Task: the upright plate that holds the tilt gear and the rotation motor's stay on a slab lifter's carrier. Heights are from the pad plane, y and x from the rotation axis.

It stands on a disc whose top is at 78. Gear sector and stay both bear on its inner face, at x = 57.5, at height 123:
- sector: M12 bolts at y = -9, 27, 63 and 99, 10 mm dowels at 9 and 81;
- stay: M12 bolts at -60 and -96, 10 mm dowels at -78 and -114.

The bolts have 35 mm washers on the outside. The inner face must be square to the tilt pin.

The rotating body passes below. Its ring gear leaves a radius of 118 free up to height 98, and its top plate is at 100.

The sector's dowels pass on the tilt torque, 1,500 N m at peak. 500 a year.

The rib has a narrow foot and a wide head, because the ring gear surrounds the foot while the bolts reach far beyond it. It is cut by laser from 15 mm S355.

The foot is 168 mm wide. Its outer corners lie 110 mm from the axis, 8 mm inside the gear's teeth. The head starts at 103, which leaves 3 mm over the body, and ends at 141, so its 38 mm just hold the 35 mm washers. It runs from y = -128 to 117.

Welding tilts the plate, so 1 mm is milled off the inner face from height 101 upward, after welding. That leaves 14 mm.

The dowels stand 72 mm apart, so 1,500 N m puts 20.8 kN on each. Over 10 × 14 mm that is 149 MPa. Their holes are reamed 0.03 mm under size to hold them. The bolts only clamp, in 13.5 mm clearance holes.

The model, in build123d:

```python
"""Carrier rib, drawn lying on its inner side: x here is the brief's y, and y is the height from the pad plane.
z points outward; the milled face, at z = 1, is the one at the brief's x = 57.5."""

from build123d import *

PIVOT_Y = 45
SECTOR_BOLTS, BOLT_Z = (-54, -18, 18, 54), 123
SECTOR_DOWELS = (-36, 36)
DOWEL_D = 10
DOWEL_GRIP = 0.03  # the holes that hold dowels are reamed so much under size
DISC_T = 12
DISC_Z = 66
DISC_TOP = DISC_Z + DISC_T
RIB_T = 15
RIB_FOOT = 84
RIB_SPAN = (-128, 117)
RIB_TOP = 141
OVER_BODY = 103
RIB_SEAT, RIB_SEAT_FROM = 1, 101  # the rib's face for sector and stay is milled after welding, square to the pin
STAY_BOLTS = (-60, -96)
STAY_DOWELS = (-78, -114)
CLEAR = {3: 3.4, 4: 4.5, 5: 5.5, 6: 6.6, 8: 9, 10: 11, 12: 13.5}  # ISO 273, medium
CUT = Mode.SUBTRACT


def holes(d, places):
    with Locations(*places):
        Circle(d / 2, mode=CUT)


def block(xs, ys, zs, r=0, mode=Mode.ADD):
    with BuildSketch(Plane.XY.offset(zs[0])) as outline:
        with Locations((sum(xs) / 2, sum(ys) / 2)):
            RectangleRounded(xs[1] - xs[0], ys[1] - ys[0], r) if r else Rectangle(xs[1] - xs[0], ys[1] - ys[0])
    extrude(outline.sketch, zs[1] - zs[0], mode=mode)


RIB_HOLES = [(PIVOT_Y + y, BOLT_Z) for y in SECTOR_BOLTS] + [(y, BOLT_Z) for y in STAY_BOLTS]
SECTOR_DOWELS_AT, STAY_DOWELS_AT = [(PIVOT_Y + y, BOLT_Z) for y in SECTOR_DOWELS], [(y, BOLT_Z) for y in STAY_DOWELS]
RIB_DOWEL_HOLES = SECTOR_DOWELS_AT + STAY_DOWELS_AT

with BuildPart() as rib:
    with BuildSketch() as outline:
        Polygon((-RIB_FOOT, DISC_TOP), (RIB_FOOT, DISC_TOP), (RIB_FOOT, OVER_BODY), (RIB_SPAN[1], OVER_BODY), (RIB_SPAN[1], RIB_TOP),
                (RIB_SPAN[0], RIB_TOP), (RIB_SPAN[0], OVER_BODY), (-RIB_FOOT, OVER_BODY), align=None)
        fillet([v for v in outline.vertices() if v.Y > DISC_TOP + 1], 6)
        holes(CLEAR[12], RIB_HOLES)
        holes(DOWEL_D - DOWEL_GRIP, RIB_DOWEL_HOLES)
    extrude(amount=RIB_T)
    block(RIB_SPAN, (RIB_SEAT_FROM, RIB_TOP), (0, RIB_SEAT), mode=CUT)

result = rib.part
```
